This plate carries one shoulder of a robot forward from its column.

Datum: the shoulder axis, x forward, y up.

- Column: a 30 mm slotted upright centred on x = −215, taking M6 screws. The plate's outer face lies on it.
- Shoulder bearing housing: a 46 mm spigot at the datum; its flange has four 4.5 mm holes on a 55 mm circle.
- Two servos, 40 mm wide, centred on x = −69 and −117, from y = −52 to 13. Their backs stand 1 mm through the plate's outer face.
- Two servo leads with 10 x 5 mm plugs cross the plate near x = −164, y = −26 and −44.
- Cross ties lie on the edges at y = 32 and −68, with M3 screws at x = −175 and −65.
- A cable clip sits on the top edge at x = −22.
- Moment at the column: 40 N m at motor stall.
- One shape for left and right.

Everything here lies in one plane, so a 6 mm plate of 6061-T6 is laser-cut and its 46 mm housing seat bored.

Two windows, 41 x 66 mm, let the servos' backs through with 0.5 mm all round. A third, 38 x 66 mm, passes the leads with their plugs on.

What remains at the windows is a strip above, 18.5 mm high, and one below, 15.5 mm. Their middles are 83 mm apart, so 40 N m loads each with 480 N. That is under 10 MPa, even at the tapped holes.

Two M6 screws, 70 mm apart, hold the plate to the upright and take 570 N each. The housing screws into four M4 threads. Ties and clip screw into M3 threads in the edges, at mid-thickness. All other holes go straight through, so the same plate serves both sides. The lower front corner is cut off on a slope.

The part in build123d (millimetres):

```python
"""Chest outer plate."""

import math
from collections import namedtuple
from build123d import *

PITCH = {2: 0.4, 2.5: 0.45, 3: 0.5, 4: 0.7, 5: 0.8, 6: 1, 8: 1.25}  # ISO metric coarse
CLEAR = {2: 2.4, 2.5: 2.9, 3: 3.4, 4: 4.5, 5: 5.5, 6: 6.6, 8: 8.5}  # clearance drills
PLATE = 6
PROFILE = 30
Servo = namedtuple("Servo", "name width length thick nose horn_d pilot circle screw lug_x lug_rows socket_at stall rpm amps grams")
LARGE = Servo("Large", 40, 65, 41, 13, 28, 10, 22, 2.5, 17, (22, 44), 33, 10, 55, 6.3, 153)
MODULE = 2
PINION_TEETH = 24
SHOULDER_TEETH = 45
UPRIGHT_X = 20
SHOULDER_X = 235
SHOULDER_Z = 1118
PINION_X = [SHOULDER_X - MODULE * (SHOULDER_TEETH + PINION_TEETH) / 2 - k * MODULE * PINION_TEETH for k in (0, 1)]
CHEST_LOW = 1050
CHEST_HIGH = 1150
CHEST_FRONT = 269
CHEST_TIE_SCREW_X = (60, 170)
CHEST_SCREW_Z = (1065, 1135)
CHEST_WINDOW_X, CHEST_WINDOW_W = 71, 38
ROLL_EDGE_CLIP_X = 213  # on the outer plate's top edge: the roll servos' leads are laid over it, and pass no hole
HOUSING_D = 46
HOUSING_CIRCLE = 55


def polar(radius, angle):
    return radius * math.cos(math.radians(angle)), radius * math.sin(math.radians(angle))


def circle_of(d, count=4, start=45):
    return [polar(d / 2, start + 360 * k / count) for k in range(count)]


def facing(origin, out, up=None):
    """A place whose z points along out, and whose y points along up."""
    if up is None:
        up = (0, 0, 1) if abs(Vector(out).Z) < 0.9 else (0, 1, 0)
    return Plane(origin, x_dir=Vector(up).cross(Vector(out)), z_dir=out).location


def drill(points, d, on=Plane.XY):
    """Through holes, square to a plane."""
    with Locations(on), Locations(*points):
        Hole(d / 2)


def tap_blind(places, d, depth):
    """Blind threads, each down the -z of its place, over a tap drill that goes three pitches further."""
    core, floor = (d - PITCH[d]) / 2, depth + 3 * PITCH[d]
    tool = Solid.revolve(Face(Wire.make_polygon([(0, 0, 0), (d / 2, 0, 0), (d / 2, 0, -depth), (core, 0, -depth), (core, 0, -floor), (0, 0, -floor - 0.6 * core)])), 360, Axis.Z)
    with Locations(*places):
        add(tool, mode=Mode.SUBTRACT)


def box_at(x, y, z, radius=0, mode=Mode.ADD):
    """A block between three pairs of coordinates, its upright edges rounded."""
    size = [abs(b - a) for a, b in (x, y, z)]
    block = Solid.make_box(*size, Plane((min(x), min(y), min(z))))
    add(block.fillet(radius, block.edges().filter_by(Axis.Z)) if radius else block, mode=mode)


def outline(*points, on=Plane.XY):
    """A closed sketch through (x, y), or (x, y, corner radius)."""
    with BuildSketch(on) as sketch:
        flat = [p[:2] for p in points]
        area = sum(a[0] * b[1] - a[1] * b[0] for a, b in zip(flat, flat[1:] + flat[:1]))
        Polygon(*(flat if area > 0 else flat[::-1]), align=None)
        for x, y, radius in (p for p in points if len(p) == 3):
            fillet(sketch.vertices().sort_by_distance((x, y, 0))[0], radius)
    return sketch.sketch


PLATE_LOW, PLATE_HIGH = CHEST_LOW - SHOULDER_Z, CHEST_HIGH - SHOULDER_Z


def chest_plate(rear, *nose):
    low, high = PLATE_LOW, PLATE_HIGH
    extrude(outline((rear - SHOULDER_X, low, 3), *nose, (rear - SHOULDER_X, high, 3)), PLATE)
    drill([(0, 0)], HOUSING_D)
    tap_blind([facing((x - SHOULDER_X, y, PLATE / 2), (0, way, 0)) for x in CHEST_TIE_SCREW_X for y, way in ((low, -1), (high, 1))], 3, 7)


def chest_window(x, width):
    box_at((x - SHOULDER_X - width / 2, x - SHOULDER_X + width / 2), (LARGE.nose - LARGE.length - 0.5, LARGE.nose + 0.5), (0, PLATE), 2, Mode.SUBTRACT)


def on_chest(x, z):
    return x - SHOULDER_X, z - SHOULDER_Z


front = CHEST_FRONT - SHOULDER_X
with BuildPart() as plate:
    chest_plate(UPRIGHT_X - PROFILE / 2 + 1, (-front, PLATE_LOW, 10), (front, -PLATE_HIGH, 20), (front, PLATE_HIGH, 20))
    chest_window(CHEST_WINDOW_X, CHEST_WINDOW_W)
    for x in PINION_X:
        chest_window(x, LARGE.width + 1)
    drill(circle_of(HOUSING_CIRCLE), 4)
    tap_blind([facing((*on_chest(ROLL_EDGE_CLIP_X, CHEST_HIGH), PLATE / 2), (0, 1, 0))], 3, 7)
    drill([(UPRIGHT_X - SHOULDER_X, z - SHOULDER_Z) for z in CHEST_SCREW_Z], CLEAR[6])

result = plate.part
```
